Inside a wind turbine's yaw joint, this conductor takes 28 A from a slip ring down to a lead. Measure from the ring's middle plane and axis. The ring is copper, 10 mm wide with a 24 mm bore, and has a flat seat 6.1 mm wide, 12.2 mm from the axis. The earth ring, with the same bore, lies 13 mm below; keep at least 1.5 mm from it. Plastic is later moulded round everything down to 49.5 mm below. The lead comes up from beneath: its bare 4.2 mm core runs parallel to the axis, 5.9 mm from it, and needs about 10 mm of overlap below the plastic. There is room down to 64 mm. The joint is dry and nothing moves against this part. Make 3,000 a year.

It is a strip with one jog, so I stamp and bend it from 1.5 mm ETP copper, 6 mm wide. At 28 A that is 3.1 A/mm², and over about 66 mm of length it loses only 0.1 W. Copper also brazes to the ring and solders to the lead.

The foot lies on the ring's flat seat for about 6 mm. Below it the strip steps inward at 45°, until the leg's outer face is 9.5 mm from the axis. Its corners then pass the next ring's bore with 2 mm to spare, which the plastic fills. The leg's inner face is 8 mm from the axis, just where the surface of the 4.2 mm core lies, so the lead needs no bending. The leg ends 60 mm below the ring's middle, leaving 10.5 mm bare for a lap joint.

The model, in CadQuery:

```python
"""Minus tag."""

import math
import cadquery as cq

RING_WIDTH = 10
RING_Z = (-19, -32, -45)  # plus, minus, earth
RING_KEYWAY = (6.1, 12.2)  # seat of the tag: wide, from the axis
TAG_WIDTH = 6
TAG_T = 1.5
TAG_FOOT = 7.5
TAG_R = 9.5  # outside of its leg
TAG_JOG = 45
TAG_BEND = 1.5
TAG_TIP = -92

ring_z = RING_Z[1]

seat, top, tip, slope = RING_KEYWAY[1], RING_WIDTH / 2, TAG_TIP - ring_z, math.radians(TAG_JOG)
knee, shift = top - TAG_FOOT, TAG_T * math.tan(slope / 2)
heel, wide = knee - (seat - TAG_R) / math.tan(slope), TAG_BEND + TAG_T

tag = (
    cq.Workplane("XZ")
    .polyline([
        (seat, top), (seat, knee), (TAG_R, heel), (TAG_R, tip), (TAG_R - TAG_T, tip),
        (TAG_R - TAG_T, heel + shift), (seat - TAG_T, knee + shift), (seat - TAG_T, top),
    ])
    .close()
    .extrude(TAG_WIDTH / 2, both=True)
)
for x, z, radius in [
    (seat, knee, wide),
    (TAG_R, heel, TAG_BEND),
    (TAG_R - TAG_T, heel + shift, wide),
    (seat - TAG_T, knee + shift, TAG_BEND),
]:
    tag = tag.edges("|Y").edges(cq.selectors.NearestToPointSelector((x, 0, z))).fillet(radius)

result = tag
```
